A drone's video antenna ends in three thin circuit-board discs that snap off in crashes. They need a protective cover, 2,000 a year.

Distances are along the stem from the connector's seat, in mm:
- Plug: a hexagon 8 across flats and 9.2 across corners, from 4 to 12.
- Stem: 4.2 across, with a soft sleeve that ends at 26.4.
- Small disc: 11.6 across, from 38.5 to 39.5.
- Two large discs: 22.4 across, from 50 to 51 and from 53.3 to 54.3. A solder joint stands about 1 above the last one.
- The discs are already soldered on. With the antenna unscrewed, the cover must pass over the plug and up over the discs, and then stay put without glue or tools.
- It must weaken a 5.8 GHz signal as little as possible, so keep material thin.
- Sun, grass and 0 to 35 °C; tracks replace it by hand.

A cover that slips over 22 mm discs and then holds behind them has to stretch. I mould it in silicone, which also stands sunlight and can be peeled off its core in one piece.

The inside follows the antenna. The narrowest parts are about 10 mm across, so they clear the plug's 9.2 mm, and the upper one then opens to 11.6 mm over the small disc. The 17.2 mm opening at the tip stretches most: it must open to 22.4 mm on the way up, about 1.3 times its size, which soft silicone can take. Once on, the narrow parts close in below the small disc and between it and the large ones, so the cap can't creep either way.

The wall beside the large discs is 1.2 to 1.4 mm: enough to soften a knock, with little material in the signal's path. At the tip a 1 mm lip covers the edge of the last disc. The middle stays open, 17.2 mm across, which clears the solder joint and saves weight. The cap ends at 34.7 mm, well clear of the stem's sleeve.

The part in FreeCAD (millimetres):

```python
"""Antenna cap."""

import math
import FreeCAD as App
import Part
from FreeCAD import Vector

SMALL_DISC = (11.6, 38.5)  # diameter, z
LARGE_DISC_D, LARGE_DISCS, DISC_T = 22.4, (50, 53.3), 1
CAP_WALL = 1.3
CAP_FROM, CAP_NECK_R, CAP_OPENING_R = 34.7, 6, 8.6


def rounded(corners):
    """A face from corners (x, y) or (x, y, radius), each rounded by its own radius."""
    points = [Vector(c[0], c[1], 0) for c in corners]
    ends, edges = [], []
    for k, (corner, p) in enumerate(zip(corners, points)):
        back = (points[k - 1] - p).normalize()
        on = (points[(k + 1) % len(points)] - p).normalize()
        r, half = corner[2] if len(corner) > 2 else 0, back.getAngle(on) / 2
        if r:
            reach = r / math.tan(half)
            middle = p + (back + on).normalize() * (r / math.sin(half) - r)
            ends.append((p + back * reach, middle, p + on * reach))
        else:
            ends.append((p, p, p))
    for (a, middle, b), following in zip(ends, ends[1:] + ends[:1]):
        if (a - b).Length > 1e-6:
            edges.append(Part.Arc(a, middle, b).toShape())
        if (b - following[0]).Length > 1e-6:
            edges.append(Part.LineSegment(b, following[0]).toShape())
    return Part.Face(Part.Wire(edges))


def turned(corners):
    """A half section (radius, z), ready to be revolved about z."""
    return rounded(corners).rotated(Vector(0, 0, 0), Vector(1, 0, 0), 90)


CAP_TOP = LARGE_DISCS[1] + DISC_T + 1
CAP_INSIDE = [  # radius, z, rounding; from the stem's end to the opening in the top
    (CAP_NECK_R - CAP_WALL + 0.3, CAP_FROM), (SMALL_DISC[0] / 2, SMALL_DISC[1] - 0.6, 2), (SMALL_DISC[0] / 2, SMALL_DISC[1] + DISC_T + 0.6, 2),
    (CAP_NECK_R - CAP_WALL - 0.5, LARGE_DISCS[0] - 2.6, 5), (LARGE_DISC_D / 2 - 0.8, LARGE_DISCS[0]), (LARGE_DISC_D / 2, LARGE_DISCS[0]),
    (LARGE_DISC_D / 2, CAP_TOP - 1), (CAP_OPENING_R, CAP_TOP - 1), (CAP_OPENING_R, CAP_TOP),
]
CAP_OUTSIDE = [
    (CAP_NECK_R + 0.2, CAP_FROM, 0.4), (SMALL_DISC[0] / 2 + CAP_WALL + 0.3, SMALL_DISC[1] + 0.5, 7), (CAP_NECK_R - 0.5, LARGE_DISCS[0] - 3.6, 4.5),
    (LARGE_DISC_D / 2 + CAP_WALL + 0.2, LARGE_DISCS[0] - 0.5, 1), (LARGE_DISC_D / 2 + CAP_WALL - 0.2, LARGE_DISCS[0] + 2.5, 8),
    (LARGE_DISC_D / 2 + CAP_WALL + 0.2, CAP_TOP, 0.9),
]

cap = turned(CAP_OUTSIDE + CAP_INSIDE[::-1]).revolve(Vector(0, 0, 0), Vector(0, 0, 1), 360)

result = cap
Part.show(result)
```
